We need an optic to sit over each LED in a television's backlight. The LEDs stand on strips 18 mm wide, 98 mm apart along the strip and 122 mm from strip to strip. A diffuser plate lies parallel to the strips, 20.5 mm in front of their face, and no lamp may show as a bright spot on it.

Take the strip's face as datum, with the LED on the axis. The LED is a flat package under 0.8 mm high and gives off a little under 1 W. A white reflector, 0.25 mm thick, lies on the strip's face and has a hole of 21 mm round each LED. The optic is glued to the strip and carries no load. The air is dry and warm. There are 21 in a set, so 6.3 million a year.

Halfway between two strips is 61 mm off the axis at 20.5 mm distance, an angle of 71 degrees. A bare LED gives that spot about 1 % of its peak, so the light must be bent outward.

Two surfaces share the work. A tall bell over the LED, 3.8 mm wide at its mouth and 4.3 mm deep, spreads the light first. A nearly flat dome, 6.2 mm above the strip, spreads it again. Acrylic is clear and moulds to a polished surface. Bell and dome both open along the pull, so the mould needs no slide.

The 18 mm diameter leaves 1.5 mm all round in the reflector's hole. Three legs of 2.5 mm hold the underside 0.8 mm up, clear of the LED. The gate sits on the 1 mm rim, between two legs and away from the optical faces. That thin rim freezes before the thick body, so sink in the dome must be measured on the first shots.

The model, in CadQuery:

```python
"""Lens. A batwing lens on three legs: the tall bell over the LED and the flat dome both bend its light outward, to 70 degrees and more."""

import cadquery as cq

DRAFT = 1
LENS_D, LENS_LIFT, LENS_RIM, LEG_D, LEG_R = 18, 0.8, 1.8, 2.5, 6.5
LENS_BELL = ((0, 5.1), (1, 5.1), (1.7, 1.5), (1.9, LENS_LIFT))
LENS_DOME = ((LENS_D / 2 - 0.05, LENS_RIM), (8.9, 6.3), (3.6, 6.3), (0, 6.2))

lens = (
    cq.Workplane("XZ")
    .bezier(LENS_BELL)
    .lineTo(LENS_D / 2, LENS_LIFT)
    .lineTo(*LENS_DOME[0])
    .bezier(LENS_DOME)
    .close()
    .revolve(360, (0, 0, 0), (0, 1, 0))
)

legs = (
    cq.Workplane("XY")
    .polarArray(LEG_R, 60, 360, 3)
    .circle(LEG_D / 2)
    .extrude(LENS_LIFT, taper=-DRAFT)
)

result = lens.union(legs)
```
